The print head slides along a beam and drags an energy chain with its cables. This arm reaches out from the head to the chain's moving end. Positions are along the beam from the head's middle, with the arm's top face as the level datum.

- Support: two upright sheet legs, 4 mm thick, whose lower edges lie on the datum. Their outer faces are at -90 and +190 mm.
- Chain end bracket: 116 mm wide and 75 mm long, from -375 to -300 mm, hanging below the arm. It has two M6 threads, 10 mm deep, at -337.5 mm and 30 mm to each side of the chain's middle.
- The chain and cables pull down with about 60 N at the bracket's outer end, which should droop by less than 3 mm so that the chain rolls straight.
- Outdoors, 20 a year.

The chain pulls 285 mm beyond the nearer leg, so droop decides the thickness. A flat S355 plate, 116 mm wide like the chain and 6 mm thick, droops 2.1 mm under 60 N, even if the legs only prop it, and sees 25 MPa. In 3 mm it would droop eight times as far, well past the limit, unless I folded its edges. At 20 a year a thicker flat plate is simpler than a folded one.

It is 565 mm long, from the bracket's outer end to the far leg. Welding it under both legs makes the second one hold the first against tilting. Two 6.6 mm holes take M6 x 16 screws from above, which use the bracket's full 10 mm of thread. Corners are rounded to 4 mm. The plate is laser-cut, welded to the head and powder-coated with it.

CAD program (build123d, mm):

```python
"""Beam chain arm. Z = 0 is its underside; the top face, the brief's datum, is at Z = 6."""

from build123d import *

CLEAR = {3: 3.4, 4: 4.5, 5: 5.5, 6: 6.6, 8: 9, 10: 11, 12: 13.5, 16: 17.5}
CHAIN_ARM_T = 6
CHAIN_W = 116
CHAIN_LINK = 75
CHAIN_END_SCREW = 30
ARM_X = (-90, 190)
X_CHAIN_END = -375


def patch(x0, x1, y0, y1, r=0, mode=Mode.ADD):
    with Locations(((x0 + x1) / 2, (y0 + y1) / 2)):
        if r:
            RectangleRounded(abs(x1 - x0), abs(y1 - y0), r, mode=mode)
        else:
            Rectangle(abs(x1 - x0), abs(y1 - y0), mode=mode)


def holes(points, d):
    with Locations(*points):
        Circle(d / 2, mode=Mode.SUBTRACT)


def chain_end_screws(pitch):
    return [(pitch / 2, side * CHAIN_END_SCREW) for side in (-1, 1)]


with BuildPart() as part:
    with BuildSketch():
        patch(X_CHAIN_END, ARM_X[1], -CHAIN_W / 2, CHAIN_W / 2, 4)
        holes([(X_CHAIN_END + x, y) for x, y in chain_end_screws(CHAIN_LINK)], CLEAR[6])
    extrude(amount=CHAIN_ARM_T)

result = part.part
```
